- Job: hold one corner of the inner shield of a lighting panel in front of the live parts, and earth it.
- Datum: the panel's middle and the back face of its steel pan; X right, Z up, depth counted forward. Sizes in mm.
- Pan: its side flanges stand 20 forward, with outer faces at X ±86. Each corner has two M4 tapped holes in the flange, 11 forward, 22 apart and centred on Z ±386.
- Shield: its back face lies 92.5 forward. An M5 screw enters from the front at X ±77, Z ±386, and is undone whenever a breaker is changed.
- Load: a quarter of the shield's weight of about 1.6 kg.
- Four corners a panel, 12,000 pieces a year, preferably all alike.

An angle bracket spans the distance: a leg on the outside of the pan's flange and a tab turned inward behind the shield. Both are 40 mm wide, so the piece is pierced, bent and sheared from strip of that width with no edge to trim. At 12,000 a year this pays for a small die.

The shield's weight acts 92.5 − 11 = 81.5 mm in front of the fixing screws. Each corner takes 4 N, and the two screws hold it with 4 × 81.5/22 = 15 N. A single screw would let the leg swing down.

The sheet is 1.5 mm thick, less than two turns of M5 thread. The tab therefore has a 6.4 mm hole for a clinch nut, which stands up to repeated use. The leg is 90.5 mm long and ends 2 mm short of the pan's back.

All holes are symmetrical about the middle of the width, so one piece fits all four corners. The galvanised faces stay bare to carry the earth connection.

CAD program (CadQuery, mm):

```python
"""Deadfront support: holds the shield (the deadfront), drawn as it stands at a right-hand corner.

Origin on the M5 screw's axis at the shield's back face; X right, Y backward to the pan, Z up.
At a left-hand corner the piece is turned 180 degrees about Y.
"""

import cadquery as cq

M6_NUT_H = 5.2
CLINCH_HOLE = 6.4
CLEAR_D = 4.5
BOX_D = 146
BOX_T = 1.5
BACK_Y = BOX_D - BOX_T
BRACKET_T = 1.5
PAN_W = 172
PAN_T = 1.2
PAN_SCREW_UP = 11
PAN_CORNER_GAP = 2
SUPPORT_T, SUPPORT_W = 1.5, 40
SUPPORT_TAB, SUPPORT_SCREW_PITCH = 20, 22
BAR_T = 6
BAR_STANDOFF = 13
CONNECTOR_H = 12
BRACKET_Y = BACK_Y - M6_NUT_H
PAN_Y = BRACKET_Y - BRACKET_T
PAN_FLOOR_Y = PAN_Y - PAN_T
BAR_BACK_Y = PAN_FLOOR_Y - BAR_STANDOFF
BAR_FACE_Y = BAR_BACK_Y - BAR_T
BREAKER_Y = BAR_FACE_Y - CONNECTOR_H
SHOULDER = 60
SIDE_PLAY = 0.3
DEADFRONT_Y = BREAKER_Y - SHOULDER - SIDE_PLAY
DEADFRONT_SCREW_X = 77

outer_x = PAN_W / 2 + SUPPORT_T - DEADFRONT_SCREW_X
inner_x = outer_x - SUPPORT_T
top_y = PAN_Y - DEADFRONT_Y - PAN_CORNER_GAP
bend_r = 2 * SUPPORT_T  # outside; the inner radius is the sheet's thickness

support = (
    cq.Workplane("XY")
    .moveTo(outer_x - SUPPORT_TAB, 0)
    .lineTo(outer_x - bend_r, 0)
    .tangentArcPoint((outer_x, bend_r), relative=False)
    .lineTo(outer_x, top_y)
    .lineTo(inner_x, top_y)
    .lineTo(inner_x, bend_r)
    .tangentArcPoint((outer_x - bend_r, SUPPORT_T), relative=False)
    .lineTo(outer_x - SUPPORT_TAB, SUPPORT_T)
    .close()
    .extrude(SUPPORT_W / 2, both=True)
)

clinch_hole = cq.Workplane("XZ").circle(CLINCH_HOLE / 2).extrude(SUPPORT_TAB, both=True)
screw_holes = (
    cq.Workplane("YZ")
    .center(PAN_Y - PAN_SCREW_UP - DEADFRONT_Y, 0)
    .rarray(1, SUPPORT_SCREW_PITCH, 1, 2)
    .circle(CLEAR_D / 2)
    .extrude(SUPPORT_TAB)
)

result = support.cut(clinch_hole).cut(screw_holes)
```
